A 40 mm server fan's body is split across its middle. This half carries the outlet motor and closes the seam without loose fasteners. From the centre of the seam face, z toward the outlet and y up:

- Front housing: notches at x ±11 in the faces y ±20, 3.8 wide and 6.1 deep, each with a ledge 5.22 deep whose edge is at 19.45 and a pit behind it to 18.95; six-sided holes, 1.54 across flats and 2.7 deep, at (-11.5, 17) and (17, -11.5); struts at 30°, 150° and 270°, 1.6 wide, but 3.1 at 150°, where an open lead slot needs a cover.
- Bearing tube: 6.2 across from z 0, collar 7.4 at z 0.8 to 1.8.
- Board: underside at z 2.6, 1.6 hole at radius 7.2, 197°; leads leave it at 150°.
- Impeller: 36.4 across, blades z 7 to 17.5, hub to z 19.
- Host: 40 square, M3 holes on a 32 square; length up to 23.
- 50 N pulling the halves apart; 70 °C; V-0.
- 300,000 a year.

Snap hooks need some stretch and the motor seat needs stiffness; PBT-GF30 V0, moulded round the bearing tube, gives both.

Four arms reach 6 mm into the notches. Each must bend 0.4 mm to pass its ledge. Thinning the arm from 0.8 to 0.45 mm keeps the root strain near 1.1%, and a 0.5 mm radius eases the corner. A small wedge at the barb bears on the ledge's edge with 0.04 mm of overlap, so the seam is drawn shut. Under 50 N each arm carries 12.5 N, which needs a test when hot.

Two 1.6 mm dowels crush 0.03 mm a side in their holes and take out the play.

Behind a 2 mm seam flange the body shrinks to a round wall and four corner columns with the screw holes. The wall is at least 0.88 mm thick up to the outlet's flare. The struts are 2.4 mm deep and meet the front ones; the wide one covers the lead slot. A 1.5 mm peg sets the board's angle.

The part in FreeCAD (millimetres):

```python
"""Rear housing."""

import FreeCAD as App
import Part
from FreeCAD import Vector
from math import asin, degrees, radians, sqrt, tan

SIDE, CORNER_R = 40, 4
HOLE_PITCH, HOLE_D = 32, 3.5  # fan 40 mounting face, for M3
BORE_R, MOUTH_L = 18.6, 2
DRAFT, BORE_DRAFT, DUCT_DRAFT = 0.5, 0.6, 0.8
SLOPE, DUCT_SLOPE = tan(radians(DRAFT)), tan(radians(DUCT_DRAFT))
HOOK_X = 11
HOOK_W = 3.6
HOOK_L = 6
HOOK_T, HOOK_TIP_T, HOOK_FILLET, CATCH_Z, BARB_H, BARB_LAND = 0.8, 0.45, 0.5, 5.3, 0.5, 0.15  # a tapered arm
BARB_WEDGE = 0.22
HOOK_Y, CATCH_Y = SIDE / 2 - HOOK_T, SIDE / 2 - HOOK_TIP_T
DOWELS = [(11.5, 17), (-17, -11.5)]  # places of their holes in the front housing's frame, whose x runs the other way; they meet one way round only
DOWEL_D = 1.6
DOWEL_L = 2.4
DOWEL_CHAMFER = 0.3
ARROW_W, ARROW_H = 0.6, 0.15
REAR_L, REAR_DUCT_R, REAR_FLANGE_T, COLUMN_W = 20, 19.9, 2, 9.6
OUTLET_R, REAR_HOLE_D = 19, HOLE_D + 2 * REAR_L * SLOPE  # the holes narrow to size at the outlet
FLOW_ARROW_X, FLOW_ARROW_Z, FLOW_ARROW_L, TURN_ARROW_Z, TURN_ARROW_L = 15.5, 3, 13, 12, 7
BASE_R, BASE_WALL, RIM_H, BOSS_D, BOSS_H = 10.2, 1.2, 2.4, 9.6, 2.6
STRUTS = 3
STRUT_W = 1.6
STRUT_EDGE = 0.9
LEAD_ANGLE = 30
CHANNEL_W = 1.3
CHANNEL_WALL = 0.9
WINDOW_L, WINDOW_W = 2.4, 5.6
LOCATOR_D = 1.5
LOCATOR_ANGLE = 272
TUBE_D = 6.2
COLLAR_D, COLLAR_Z, COLLAR_L = 7.4, 0.8, 1
BOARD_T = 0.8
PAD_R = 7.2
PAD_ANGLE = 225
ORIGIN = Vector(0, 0, 0)
Z_AXIS = Vector(0, 0, 1)


def polygon(points):
    return Part.Face(Part.makePolygon(points + points[:1]))


def dowel(diameter, length):
    r, shank = diameter / 2, length - DOWEL_CHAMFER
    tip = Part.makeCone(r, r - DOWEL_CHAMFER, DOWEL_CHAMFER, Vector(0, 0, shank))
    return Part.makeCylinder(r, shank).fuse(tip)


def duct(length, mouth_r):
    """The air passage, which opens to a bell mouth."""
    throat = length - MOUTH_L
    throat_r = BORE_R + throat * tan(radians(BORE_DRAFT))
    mouth = Part.makeCone(throat_r, mouth_r, MOUTH_L, Vector(0, 0, throat))
    return Part.makeCone(BORE_R, throat_r, throat).fuse(mouth)


def arrow(origin, along, across, length):
    neck = length - 3 * ARROW_W
    return polygon([origin + along * u + across * v for u, v in [
        (0, -ARROW_W / 2), (neck, -ARROW_W / 2), (neck, -1.5 * ARROW_W), (length, 0),
        (neck, 1.5 * ARROW_W), (neck, ARROW_W / 2), (0, ARROW_W / 2),
    ]])


def close_ends(sides, height):
    """The solid within a ring of side faces, with flat ends at z = 0 and at the height."""
    faces = list(sides)
    for z in (0, height):
        rim = [
            edge for side in sides for edge in side.Edges
            if not edge.Degenerated and all(abs(v.Z - z) < 1e-6 for v in edge.Vertexes)
        ]
        faces.append(Part.Face(Part.Wire(Part.sortEdges(rim)[0])).copy())
    skin = Part.Compound(faces)
    skin.sewShape()
    return Part.makeSolid(skin.Shells[0])


def drafted_block(height):
    """The square outline with round corners, narrowing upwards."""
    low, high = SIDE / 2, SIDE / 2 - height * DUCT_SLOPE
    flat = SIDE / 2 - CORNER_R
    rise = Vector(0, 0, height)
    sides = []
    for x, y in [(1, 0), (0, 1), (-1, 0), (0, -1)]:
        out, along = Vector(x, y, 0), Vector(-y, x, 0)
        start, end = out * low + along * flat, out * high + along * flat + rise
        sides.append(polygon([out * low - along * flat, start, end, out * high - along * flat + rise]))
        sides.append(Part.LineSegment(start, end).toShape().revolve((out + along) * flat, Z_AXIS, 90))
    return close_ends(sides, height)


def column_gap(height):
    """The space between the two columns at +x, widening upwards; the draft rounds its inner corners."""
    inset = height * DUCT_SLOPE
    half_w = COLUMN_W / 2
    angle = 45 - degrees(asin(half_w / REAR_DUCT_R))
    sides, ends = [], []
    for s in (-1, 1):
        along, across = Vector(1, s, 0).normalize(), Vector(1, -s, 0).normalize()
        root = along * sqrt(REAR_DUCT_R**2 - half_w**2) + across * half_w
        end = along * SIDE + across * half_w
        rise = Vector(0, 0, height) - across * inset
        line = Part.LineSegment(root, root * (1 - inset / REAR_DUCT_R) + Vector(0, 0, height)).toShape()
        sides.append(line.revolve(root, Vector(0, 0, -s), 45 + angle))
        sides.append(polygon([root, end, end + rise, root + rise]))
        ends += [end, end + rise]
    sides.append(line.revolve(ORIGIN, Vector(0, 0, -1), 2 * angle))
    sides.append(polygon([ends[0], ends[1], ends[3], ends[2]]))
    return close_ends(sides, height)


def motor_base(strut_h):
    """The dish that carries a motor, with its struts; the wide one, along x, covers the lead slot."""
    base = Part.makeCone(BASE_R, BASE_R - RIM_H * SLOPE, RIM_H)
    x = BASE_R - BASE_WALL / 2
    for k in range(STRUTS):
        root, edge = (STRUT_W, STRUT_EDGE) if k else (CHANNEL_W + 2 * CHANNEL_WALL, CHANNEL_W + 1.6 * CHANNEL_WALL)
        strut = polygon([
            Vector(x, -root / 2, 0), Vector(x, root / 2, 0),
            Vector(x, edge / 2, strut_h), Vector(x, -edge / 2, strut_h),
        ]).extrude(Vector(BORE_R - BASE_R + BASE_WALL, 0, 0))
        base = base.fuse(strut.rotated(ORIGIN, Z_AXIS, 360 * k / STRUTS))
    locator = dowel(LOCATOR_D, BOSS_H + BOARD_T + DOWEL_CHAMFER - BASE_WALL).translated(Vector(PAD_R, 0, BASE_WALL))
    base = base.cut(Part.makeCylinder(BASE_R - BASE_WALL, RIM_H, Vector(0, 0, BASE_WALL)))
    base = base.fuse(Part.makeCylinder(BOSS_D / 2, BOSS_H))
    base = base.cut(Part.makeCylinder(TUBE_D / 2, BOSS_H))
    base = base.cut(Part.makeCylinder(COLLAR_D / 2, COLLAR_L, Vector(0, 0, COLLAR_Z)))  # knurled
    base = base.cut(Part.makeBox(WINDOW_L, WINDOW_W, BASE_WALL, Vector(PAD_R - WINDOW_L / 2, -WINDOW_W / 2, 0)))
    return base.fuse(locator.rotated(ORIGIN, Z_AXIS, LOCATOR_ANGLE - PAD_ANGLE))


# Raised arrow for rotation, on the +x side of the round wall
mark = (
    arrow(Vector(0, 0, TURN_ARROW_Z), Vector(0, 1, 0), Z_AXIS, TURN_ARROW_L)
    .extrude(Vector(SIDE / 2, 0, 0))
    .common(Part.makeCylinder(REAR_DUCT_R - (TURN_ARROW_Z - REAR_FLANGE_T) * DUCT_SLOPE + ARROW_H, REAR_L))
)

# Round wall between four corner columns, on a square flange
part = drafted_block(REAR_L)
gap = column_gap(REAR_L).translated(Vector(0, 0, REAR_FLANGE_T))
for k in range(4):
    part = part.cut(gap.rotated(ORIGIN, Z_AXIS, 90 * k))
for x in (-HOLE_PITCH / 2, HOLE_PITCH / 2):
    for y in (-HOLE_PITCH / 2, HOLE_PITCH / 2):
        part = part.cut(Part.makeCone(REAR_HOLE_D / 2, HOLE_D / 2, REAR_L, Vector(x, y, 0)))
part = part.fuse(mark).cut(duct(REAR_L, OUTLET_R))

# Snap hooks
barb_y = CATCH_Y - BARB_H
hook = polygon([Vector(HOOK_X - HOOK_W / 2, y, z) for y, z in [
    (SIDE / 2, 0), (HOOK_Y, HOOK_T), (HOOK_Y - HOOK_T, 0), (HOOK_Y, 0),
    (CATCH_Y, BARB_WEDGE - CATCH_Z), (CATCH_Y - BARB_WEDGE, -CATCH_Z),
    (barb_y, -CATCH_Z), (barb_y, -CATCH_Z - BARB_LAND), (CATCH_Y, -HOOK_L), (SIDE / 2, -HOOK_L),
]]).extrude(Vector(HOOK_W, 0, 0))
corner = Vector(HOOK_X, HOOK_Y, 0)
hook = hook.makeFillet(HOOK_FILLET, [e for e in hook.Edges if e.CenterOfMass.distanceToPoint(corner) < 1e-4])
other = hook.mirror(ORIGIN, Vector(1, 0, 0))
for h in (hook, other):
    part = part.fuse(h).fuse(h.mirror(ORIGIN, Vector(0, 1, 0)))
for x, y in DOWELS:
    part = part.fuse(dowel(DOWEL_D, DOWEL_L).rotated(ORIGIN, Vector(1, 0, 0), 180).translated(Vector(-x, y, 0)))

# Flow arrow on the upper column at -x
flow_arrow = arrow(
    Vector(-FLOW_ARROW_X, SIDE / 2, FLOW_ARROW_Z),
    Vector(0, -DUCT_SLOPE, 1).normalize(), Vector(1, 0, 0), FLOW_ARROW_L,
)
inward = Vector(0, -1, -DUCT_SLOPE).normalize()
part = part.cut(flow_arrow.extrude(inward * (FLOW_ARROW_Z * DUCT_SLOPE + ARROW_H)))

result = part.fuse(motor_base(RIM_H).rotated(ORIGIN, Z_AXIS, 180 - LEAD_ANGLE)).removeSplitter()
Part.show(result)
```
